An arm of the robot hangs on a pivot stub at each end of the shoulder bar, a 30 x 30 x 2 steel tube across the body. The tube is open, and the stub needs something to sit on.

Measured along the bar from the robot's middle, the stub's seat is at 140 mm. The stub is Ø40 there. A Ø10 spigot, 5 long, centres it on the bar's axis. Four M5 screws on a 12 mm radius, at 45° to the tube's sides, reach 7.5 past the seat. The bar can be cut to any length that suits you. Ribs of the body's cover lie 15.1 to each side of the axis, so stay within the tube's outline.

A guest may pull the hand with 50 N, 508 mm from the shoulder: 25 N m, about the bar or across it. Indoors; 24 a year.

The screws need thread and the tube has only 2 mm walls, so a solid plate closes its end. It is laser-cut from 8 mm S235. That holds the full 7.5 of screw, about nine turns of M5. At 25 N m about the bar each screw position carries 25 / (4 x 0.012) = 520 N. Across the bar the far pair is pulled with 25 / (2 x 0.0225) = 560 N each.

The plate is 28 square with 2 mm corners. It stands 1 mm back from the tube's faces all round, and the weld fills that step and is dressed flush, clear of the ribs. The threads end 11 from the axis, inside the tube's 26 mm opening, so the taps run out freely.

Welding heat moves holes. The Ø10 bore is therefore reamed to H8, and the threads are tapped, only after the plate is on the bar. The model shows the holes finished: the laser cuts the bore at Ø9 and leaves the screw holes out. On the bar, the bore is drilled to 9.8 before the reamer, and the screw holes to 4.2 before the tap.

The model, in CadQuery:

```python
"""Bar end plate. Welded on the shoulder bar, dressed flush, then reamed and tapped for the shoulder stub.

z = 0 lies on the tube's end, 132 from the robot's middle; the stub sits on z = 8, at 140.
"""

import cadquery as cq

STUB_SPIGOT = (10, 5)
STUB_SCREW_R = 12
END_PLATE = (28, 8)

plate = (
    cq.Workplane("XY")
    .box(END_PLATE[0], END_PLATE[0], END_PLATE[1], centered=(True, True, False))
    .edges("|Z")
    .fillet(2)
    .faces(">Z")
    .workplane(origin=(0, 0, 0))
    .hole(STUB_SPIGOT[0])
    .faces(">Z")
    .workplane(origin=(0, 0, 0))
    .polarArray(STUB_SCREW_R, 45, 360, 4)
    .hole(5)
)

result = plate
```
